- Holds the moving end of a drag chain beside and ahead of a carriage.
- Datum: middle of the carriage plate's underside; x ahead, z up.
- Plate: 120 square, with holes for M5 screws at (±24, 50).
- Wheels 24.1 across on axles at (±48, 50), between z = -17.6 and -7.4; 10 mm spacers above them.
- Chain's end tongue: underside at z = -17, two M3 countersunk screws at (90, 79) and (102, 79), chain 22 wide, the fork of its end 25.4 wide from x = 97.6 on. The screws go in from above with no room for a spanner below.
- An arm's base covers everything up to x = 80 above the plate.
- Worst load: a hand leaning on the chain's end, 100 N down at (96, 79).
- Indoors, 200 a year.

The load sits 17 mm below the plate, outside a wheel and well ahead of the screws. One strip of sheet, bent twice into a Z, gets there: a tab under the plate, a web past the wheel and a shelf under the chain. It is laser-cut S355, 2 mm thick, blackened.

The web stands at y = 63, 0.95 mm outside the wheel. The tab ends at x = 41, 2 mm short of the spacer, so from there the web carries the load alone: 100 N x 55 mm on a section 2 x 19 mm gives 5,500 / 120 = 46 MPa in bending. The load also hangs 15 mm outside the web and twists it: 1,500 N mm x 2 / 51 = 59 MPa in shear. Together that is about 112 MPa, against the steel's 355 MPa yield. Narrow lips left along both bends stiffen it.

The shelf runs from x = 83 to 109, just beyond the arm's base. Its two 4.2 mm holes take self-clinching M3 nuts, so the chain is screwed on from above.

CAD program (CadQuery, mm):

```python
"""Chain bracket. A Z of sheet: a tab under the plate, a web outside the wheel, a shelf for the chain. Origin in the middle of the carriage plate's underside."""

import cadquery as cq

M5_CLEAR = 5.5
RAIL_H = 40
CELL = 20
HIGH_SLOT_Z = RAIL_H - CELL / 2
CARRIAGE_X = 610
AXLE_PITCH = 24
AXLE_Y = 50
WHEEL_RIB = 1
WHEEL_BEARING = (5, 8.5, 16, 5)  # 625: bore, inner ring, outside, width
WHEEL_STACK = 2 * WHEEL_BEARING[3] + WHEEL_RIB
SHIM_T = 1
SPACER_L = 6
SPACER_Z = HIGH_SLOT_Z + WHEEL_STACK / 2 + SHIM_T
PLATE_Z = SPACER_Z + SPACER_L
CHAIN_Y = 79
LINK_W = 22
LINK_H = 15
TONGUE_SCREWS = (32, 44)
CHAIN_END = (CARRIAGE_X + 134, 33)  # the moving end's pivot: x from the rail's end, z from its underside
SHEET_T, SHEET_R, WEB_Y, LIP_W = 2, 2, 63, 4
TAB_X, TAB_Y, TAB_SCREWS = (-33, 41), 42, (-AXLE_PITCH, AXLE_PITCH)
TONGUE_SEAT = (-TONGUE_SCREWS[1] - 7, 7 - TONGUE_SCREWS[0])  # what the shelf carries of the chain's end tongue, from its pivot
SHELF_X, SHELF_Y = [CHAIN_END[0] - CARRIAGE_X + x for x in TONGUE_SEAT], CHAIN_Y + LINK_W / 2
SHELF_TOP = CHAIN_END[1] - LINK_H / 2
CLINCH_HOLE = 4.2  # for M3 self-clinching nuts


def block(xs, ys, zs):
    """A box between limits."""
    return (
        cq.Workplane("XY")
        .box(xs[1] - xs[0], ys[1] - ys[0], zs[1] - zs[0], centered=False)
        .translate((xs[0], ys[0], zs[0]))
    )


shelf, out = SHELF_TOP - PLATE_Z, SHEET_R + SHEET_T
bracket = (
    cq.Workplane("YZ", origin=(TAB_X[0], 0, 0))
    .moveTo(TAB_Y, 0)
    .lineTo(TAB_Y, -SHEET_T)
    .lineTo(WEB_Y - SHEET_R, -SHEET_T)
    .tangentArcPoint((WEB_Y, -out), relative=False)
    .lineTo(WEB_Y, shelf + SHEET_R)
    .tangentArcPoint((WEB_Y + out, shelf - SHEET_T), relative=False)
    .lineTo(SHELF_Y, shelf - SHEET_T)
    .lineTo(SHELF_Y, shelf)
    .lineTo(WEB_Y + out, shelf)
    .tangentArcPoint((WEB_Y + SHEET_T, shelf + SHEET_R), relative=False)
    .lineTo(WEB_Y + SHEET_T, -out)
    .tangentArcPoint((WEB_Y - SHEET_R, 0), relative=False)
    .close()
    .extrude(SHELF_X[1] - TAB_X[0])
    .cut(block((TAB_X[1], SHELF_X[1]), (TAB_Y, WEB_Y - SHEET_R - LIP_W), (-SHEET_T, 0)))
    .cut(block((TAB_X[0], SHELF_X[0]), (WEB_Y + out + LIP_W, SHELF_Y), (shelf - SHEET_T, shelf)))
    .copyWorkplane(cq.Workplane("XY"))
    .pushPoints([(x, AXLE_Y) for x in TAB_SCREWS])
    .hole(M5_CLEAR)
    .pushPoints([(CHAIN_END[0] - CARRIAGE_X - x, CHAIN_Y) for x in TONGUE_SCREWS])
    .hole(CLINCH_HOLE)
)

result = bracket
```
